While our mechanical birds sing, an air reservoir must not fill completely; in the rest after the song it must. This lever decides which, by standing in the way of a spill valve's pin or not.

From the lever's pivot, x right and y back, in mm: the cam's axis is at (-31.9, -9.8). Its rim has 28.6 radius, with one notch 1.8 deep, hollows of 1 mm radius, and is 1.5 thick. It is read 22.8° clockwise of the line from its axis to the pivot. The pivot is a 3.96 bush. A spring post at (17, 10) pulls with about 0.6 N.

The valve pin is 2.5 in diameter and points left. Its tip travels from (26.3, -13.5) to (22.8, -15.1) as the reservoir fills. With the lever on the rim, the pin must be met at (24.05, -14.4). With the lever in the notch, it must pass free. The pin's force is negligible. Make 200 a year.

Two positions settle the shape. On the cam's rim, the end of the lever must stand at x = 24.05 and stop the pin; in the notch it must be well back.

With the nose 13 mm from the pivot, a 1.8 mm notch swings the lever 8°. That takes its end back by about 2 mm, which clears the pin's last position by about 0.3 mm at the nearest corner. The same swing carries the end 3.2 mm forward along y, so it is a straight edge 4.5 mm long that still faces the pin when the lever comes back.

The nose is rounded to 0.8 mm, which fits the notch's hollows and wears slowly on the long dwell. Cam and spring take the load between them, so the arm only needs to be stiff: 4 mm wide, tapering to 2.8, in 1.5 mm C45, laser cut, with the pivot reamed to 4 mm. A tail 10 mm behind the pivot carries a 1.5 mm hole for the spring.

CAD program (FreeCAD, mm):

```python
"""Pause lever. Its end is a straight edge that bears on the spill valve's pin."""

import FreeCAD as App
import Part
from FreeCAD import Vector
from math import acos, atan2, cos, degrees, dist, radians, sin


def polar(radius, angle, about=(0, 0)):
    return (about[0] + radius * cos(radians(angle)), about[1] + radius * sin(radians(angle)))


def bearing(start, end):
    """Direction from one point to another, in degrees."""
    return degrees(atan2(end[1] - start[1], end[0] - start[0]))


def corner(a, b, opposite):
    """Angle of a triangle between its sides a and b."""
    return degrees(acos((a * a + b * b - opposite * opposite) / (2 * a * b)))


def seen_from(origin, point):
    return (point[0] - origin[0], point[1] - origin[1])


def swung(point, about, angle):
    return polar(dist(about, point), bearing(about, point) + angle, about)


BOTTOM_Z = 9
BOTTOM_T = 2
BOTTOM_TOP = BOTTOM_Z + BOTTOM_T
POSTS = [(0, 0), (0, -35)]
PLATE_T = 2
SPACER_H = 2.5
PLATE_Z = BOTTOM_TOP + SPACER_H
DECK = PLATE_Z + PLATE_T
PIN_D = 1.5
STUD_D = 4
GREAT_MODULE = 0.6
WHEEL_TEETH = 96
CAM_TEETH = 32
CAM_AT = tuple((a + b) / 2 for a, b in zip(*POSTS))
BARREL_AT = polar(GREAT_MODULE * (WHEEL_TEETH + CAM_TEETH) / 2, 150, CAM_AT)
CAM_T = 1.5
LEVER_R, LEVER_HUB, LEVER_W, LEVER_TAIL = 33.4, 3.5, 4, 10
LEVER_AT = polar(LEVER_R, 17, BARREL_AT)
NOTE_ARM = 13
PAUSE_NOSE = 0.8
PAUSE_R = 28.6
PAUSE_READ = bearing(BARREL_AT, LEVER_AT) - corner(LEVER_R, PAUSE_R + PAUSE_NOSE, NOTE_ARM)
STRIKER_L = 4.5
BLOCK_AT = (28, -22, DECK + SPACER_H)
BOARD_T = 3
HINGE_GAP = 2
HINGE_T = 1
LID_HINGE = (BOARD_T + HINGE_T / 2, HINGE_GAP / 2)
SPILL_Y = (29, 20)
SPILL_OUT = 3
SPILL_ANGLE = 7
SPILL_TIPS = [swung((BLOCK_AT[0] - SPILL_OUT, BLOCK_AT[1] + y), (BLOCK_AT[0] + LID_HINGE[0], BLOCK_AT[1] + LID_HINGE[1]), SPILL_ANGLE)
              for y in SPILL_Y]
TIP_R = 1.5


def arm(*knots):
    """Outline of a lever through (point, radius) knots."""
    links = []
    for (a, ra), (b, rb) in zip(knots, knots[1:]):
        way, flare = bearing(a, b), degrees(acos((ra - rb) / dist(a, b)))
        ends = [Vector(*p) for p in (polar(ra, way + flare, a), polar(ra, way - flare, a),
                                     polar(rb, way - flare, b), polar(rb, way + flare, b))]
        wire = Part.Wire([
            Part.Arc(ends[0], Vector(*polar(ra, way + 180, a)), ends[1]).toShape(),
            Part.LineSegment(ends[1], ends[2]).toShape(),
            Part.Arc(ends[2], Vector(*polar(rb, way, b)), ends[3]).toShape(),
            Part.LineSegment(ends[3], ends[0]).toShape(),
        ])
        links.append(Part.Face(wire).extrude(Vector(0, 0, CAM_T)))
    outline = links[0]
    for link in links[1:]:
        outline = outline.fuse(link).removeSplitter()
    return outline


def cut_holes(outline, *groups):
    """An outline less groups of (diameter, places)."""
    for d, places in groups:
        for px, py in places:
            outline = outline.cut(Part.makeCylinder(d / 2, CAM_T + 2, Vector(px, py, -1)))
    return outline


def on_cam(radius, angle):
    """A point round the cam's axis (BARREL_AT), seen from the lever's pivot."""
    return seen_from(LEVER_AT, polar(radius, angle, BARREL_AT))


def lever_outline(nose, nose_r, angle, *beyond):
    knee = on_cam(LEVER_R, angle)
    outline = arm(((0, LEVER_TAIL), LEVER_W / 2), ((0, 0), LEVER_HUB), (knee, LEVER_W / 2), *beyond)
    outline = outline.fuse(arm((knee, LEVER_W / 2 - 0.2), (on_cam(nose + nose_r, angle), nose_r))).removeSplitter()
    return cut_holes(outline, (STUD_D, [(0, 0)]), (PIN_D, [(0, LEVER_TAIL)]))


x, y = seen_from(LEVER_AT, SPILL_TIPS[1])
lever = lever_outline(PAUSE_R, PAUSE_NOSE, PAUSE_READ, ((x - TIP_R, y + 1), TIP_R - 0.1))
striker = arm(((x - TIP_R, y - 1), TIP_R), ((x - TIP_R, y - 1 + STRIKER_L), TIP_R))
lever = lever.fuse(striker).removeSplitter()

result = lever
Part.show(result)
```
